We need the grey underside of a toy robot's foot. Datum: the floor, the foot's middle, and distance ahead of the ankle.

The yellow upper is 53 wide and runs from −42 to 44, with its lower edge 8 above the floor. Its two halves are joined by 2.6 mm screws across the foot, at 32 ahead and 24 high, and at −12 and 21.5 high. At each screw, 2.4 is free between the halves' bosses, which are 5.5 and 8.2 across.

Two wheels, 14 across and 16 wide, sit at 22 and −23 on 2 mm axles, 22 long. Each has two rubber tyres, and the middle 4 mm between them is only 12.4 across. They go in together with the sole, from below. Ribs in the upper then bear on the axles from above.

The robot rolls on these wheels but must not rock more than 3° before heel or toe catches it. Under a hand, up to 100 N may come on one foot. 200,000 a year.

The 3° limit sets the height. With the underside 0.8 mm off the floor, the heel edge lies 17.4 mm behind the rear wheel and lands after atan(0.8/17.4) = 2.6°. The toe lands after 2.2°. Under a heavy hand the tyres give and the sole itself meets the floor.

It is a shallow ABS tray, injection moulded, with 1.6 mm walls. Each wheel drops from above into open saddles, which hold the axle 7 mm up. The upper's ribs then close them, so the wheels need no fasteners. The openings leave 0.2 mm beside each wheel.

Two lugs rise between the upper's halves. Their draft thickens them downward, so the tightest place is the larger boss's lower edge, 4.1 below the screw. Lugs 2.34 mm thick at the top would be 2.49 there, 0.09 more than the gap, and would wedge the halves apart. These are 2.14 at the top and 2.29 there, which leaves 0.11 free. The foot's own screws pass through their 2.8 mm holes, so the sole needs no screws of its own. These holes cost the mould two slides. Five raised bars on each side continue up over the joint with the upper.

The part in CadQuery (millimetres):

```python
"""Sole."""

import math
import cadquery as cq

WALL = 1.6
RIB_DRAFT = 0.6
FAR = 60  # beyond the outside of any shell
SOLE_Z = 0.8  # heel and toe skim the floor, and catch the robot when it rocks on its wheels
SOLE_TOP = 7.7
FOOT_HEEL = -42
FOOT_TOE = 44
FOOT_HALF = 26.5
FOOT_FULL = 4
CLEAR_D = 2.8
FOOT_SCREWS, LUG_HALF = [(32, 24), (-12, 21.5)], 1.2
LUG_PLAY = 0.13  # on each side at a lug's top; the draft takes 0.07 of it by the lower edge of the upper's boss
SHAFT_D = 2
RUN = 0.15
AXLES = (22, -23)
WHEEL_D = 14
WHEEL_HALF = 8
SIDE_BARS, SIDE_BAR_TOP = [25 - 13 * k for k in range(5)], 17.5


def tan(angle):
    return math.tan(math.radians(angle))


def rib(x0, x1, y0, y1, z0, z1):
    """A rib of this outline at its free edge z0, thicker toward its root z1."""
    more = abs(z1 - z0) * tan(RIB_DRAFT)
    return (
        cq.Workplane("XY", origin=((x0 + x1) / 2, (y0 + y1) / 2, z1))
        .rect(x1 - x0 + 2 * more, y1 - y0 + 2 * more)
        .extrude(z0 - z1, taper=RIB_DRAFT)
    )


def footprint(*levels):
    """A body of the foot's outline through levels (height, how far inside it)."""
    mid, long = (FOOT_TOE + FOOT_HEEL) / 2, (FOOT_TOE - FOOT_HEEL) / 2
    turns = [k / 40 - 0.021 * math.sin(k * math.pi / 5) for k in range(40)]
    unit = [
        [math.copysign(abs(v) ** (2 / FOOT_FULL), v) for v in (math.sin(2 * math.pi * t), math.cos(2 * math.pi * t))]
        for t in turns
    ]
    wires = []
    for z, inside in levels:
        points = [(mid + (long - inside) * u, (FOOT_HALF - inside) * v) for u, v in unit]
        wires.append(cq.Workplane("XY", origin=(0, 0, z)).spline(points, periodic=True, makeWire=True).val())
    return cq.Workplane(obj=cq.Solid.makeLoft(wires, True))


def sole_core(x, z):
    """The hole for one of the foot's screws, across its lug."""
    start = -LUG_HALF - 0.6
    return cq.Workplane("XZ", origin=(x, start, z)).circle(CLEAR_D / 2).extrude(start - FAR)


mid, long, floor = (FOOT_TOE + FOOT_HEEL) / 2, (FOOT_TOE - FOOT_HEEL) / 2, SOLE_Z + WALL

bars = cq.Workplane("XY")
for x in SIDE_BARS:
    y = FOOT_HALF * (1 - abs((x - mid) / long) ** FOOT_FULL) ** (1 / FOOT_FULL)
    sections = []
    for z, half, out in (
        (2.4, 1.2, 0.2),
        (3.4, 2.1, 1.2),
        (SOLE_TOP, 2.3, 1.7),
        (SIDE_BAR_TOP - 1.2, 2, 1.55),
        (SIDE_BAR_TOP, 1.1, 1.3),
    ):
        corners = [(x - half, y - 1.4, z), (x + half, y - 1.4, z), (x + half, y + out, z), (x - half, y + out, z)]
        sections.append(cq.Wire.makePolygon([cq.Vector(*p) for p in corners], close=True))
    bars = bars.union(cq.Workplane(obj=cq.Solid.makeLoft(sections, True)))
bars = bars.mirror("XZ", union=True).cut(footprint((SOLE_TOP, -0.2), (SIDE_BAR_TOP + 1, -0.32)))

part = (
    footprint((SOLE_Z, 1.6), (SOLE_Z + 1, 0.6), (SOLE_TOP, 0))
    .union(bars)
    .cut(footprint((floor, WALL + 0.6), (SOLE_TOP + 1, WALL)))
)

for x in AXLES:  # wheel wells and saddles
    saddle = rib(x - 3, x + 3, WHEEL_HALF + 0.3, WHEEL_HALF + 2.6, SOLE_TOP - 0.1, floor - 0.5)
    step = rib(x - 3, x + 3, WHEEL_HALF + 2, WHEEL_HALF + 5.6, floor + 2, floor - 0.5)
    well = cq.Workplane("XY", origin=(x, 0, 0)).rect(12.8, 2 * (WHEEL_HALF + 0.2)).extrude(floor + 0.5)
    shaft = (
        cq.Workplane("XZ", origin=(x, 0, WHEEL_D / 2 + 2))
        .slot2D(4 + SHAFT_D + RUN, SHAFT_D + RUN, 90)
        .extrude(WHEEL_HALF + 6, both=True)
    )
    part = (
        part.union(saddle)
        .union(saddle.mirror("XZ"))
        .union(step)
        .union(step.mirror("XZ"))
        .cut(well)
        .cut(shaft)
    )

for x, z in FOOT_SCREWS:  # lugs
    part = part.union(rib(x - 3, x + 3, LUG_PLAY - LUG_HALF, LUG_HALF - LUG_PLAY, z + 3, floor - 0.5))
for x, z in FOOT_SCREWS:
    part = part.cut(sole_core(x, z))

result = part
```
